- Leads cold air down the rear wall of a laboratory refrigerator and keeps stored goods out of its path.
- Datum: the corner of rear wall and ceiling, at mid-width. The corner has a cove of 15 mm radius.
- Air enters through a row of slots in the ceiling, 382 mm wide, from 6 to 24 mm off the rear wall. Their open area is about 5,700 mm².
- Two M4 studs stand in the rear wall, 281 mm either side of the middle and 477 mm below the ceiling, with 25 mm spacer sleeves and knurled nuts.
- The fan cover's rear flange hangs 21 mm down from the ceiling, 25.6 mm off the wall.
- Shelf parts come to 34 mm from the wall. Fittings on the side walls leave 600 mm of width.
- One is needed per cabinet, 1,500 a year.
- Staff take it out by hand and wipe it with detergent and 70% ethanol. They reach under its lower end, so no raw edge there.

This is a light cover with no load but its own weight, so 0.6 mm stainless 304 is enough, cut by laser, deburred and folded. It needs no paint that ethanol could attack.

- **Section:** a channel 585 mm wide whose two flanges stand on the rear wall. It leaves 25 mm behind it, just more than the 24 mm to which the air slots reach.
- **Height:** 496 mm, ending 0.8 mm under the ceiling. The flanges' upper rear corners are rounded to 15 mm and follow the cove.
- **Lower edge:** turned 8 mm toward the wall, so hands meet a fold at the front. Behind it they also reach cut edges: the lip's own rim, and the lower ends of the two flanges, each about 25 mm long. Left raw, these would be what the brief rules out. So all edges of the blank are deburred and rounded to a radius of at least 0.2 mm on both faces of the sheet, while it is still flat. The model leaves out so small a radius. The outlet is still about 17.6 mm deep and 583 mm wide, or 10,260 mm². That is more than the slots above, so the lip does not choke the air.
- **Fixing:** two 4.8 mm holes near the lower corners take the studs, and the knurled nuts need no tool. The fan cover's flange keeps the top from coming forward, so there are no fixings up there.

CAD program (OpenSCAD, mm):

```openscad
// Air guide. The origin is at the lower edge of the front face, at mid-width; y runs toward the rear wall, z up.
// The corner of rear wall and ceiling lies at y = 25.6, z = 496.6.
// Edges are drawn square: deburr the flat blank and round them to a radius of at least 0.2 on both faces.

$fn = 96;

WIDTH = 787;
HALF = WIDTH / 2;
ROOF = 1853;
LINER = 0.6;
RIM = 38;
LAP = 20;
CLEAR = 4.8;
BREAKER_W = 42.5;
BREAKER_T = 1.5;
LINER_X = HALF - RIM - BREAKER_W + BREAKER_T;
PAN_X = LINER_X + LINER;  // from the middle to the outside of the side walls' sheet
CEILING = ROOF - HALF + PAN_X;
COVE = 15;
GUIDE_W = 585;
GUIDE_D = 25 + LINER;
GUIDE_Z = 1278;
GUIDE_STUD = [281, 1298];
SIDES = [-1, 1];

GUIDE_H = CEILING - GUIDE_Z - 2;
GUIDE_TOP = 2 * LINER + GUIDE_H;
eps = 0.01;

// Rectangle with its corner at the origin rounded.
module rounded_corner(width, height, r) {
    hull() {
        translate([r, r]) circle(r);
        translate([r, 0]) square([width - r, height]);
        translate([0, r]) square([width, height - r]);
    }
}

// Section of sheet bent once; the inside radius is one thickness.
module angle(width, height, t) {
    difference() {
        rounded_corner(width, height, 2 * t);
        translate([t, t]) rounded_corner(width, height, t);
    }
}

module channel(width, height, t) {
    for (side = [0, 1])
        mirror([side, 0])
            translate([-width / 2, 0])
                angle(width / 2 + eps, height, t);
}

// Extrudes a YZ section to both sides of the middle.
module across(width) {
    translate([-width / 2, 0, 0])
        rotate([90, 0, 90])
            linear_extrude(width)
                children();
}

difference() {
    union() {
        difference() {
            translate([0, 0, 2 * LINER])
                linear_extrude(GUIDE_H)
                    channel(GUIDE_W, GUIDE_D, LINER);

            // the flanges follow the ceiling's cove
            across(GUIDE_W + 2)
                translate([GUIDE_D - COVE, GUIDE_TOP - COVE])
                    difference() {
                        square(COVE + eps);
                        circle(COVE);
                    }
        }

        // the lower edge is turned away from hands
        across(GUIDE_W - 4 * LINER)
            angle(8, LAP, LINER);
    }

    for (side = SIDES)
        translate([side * GUIDE_STUD[0], -1, GUIDE_STUD[1] - GUIDE_Z])
            rotate([-90, 0, 0])
                cylinder(h = LINER + 2, r = CLEAR / 2);
}
```
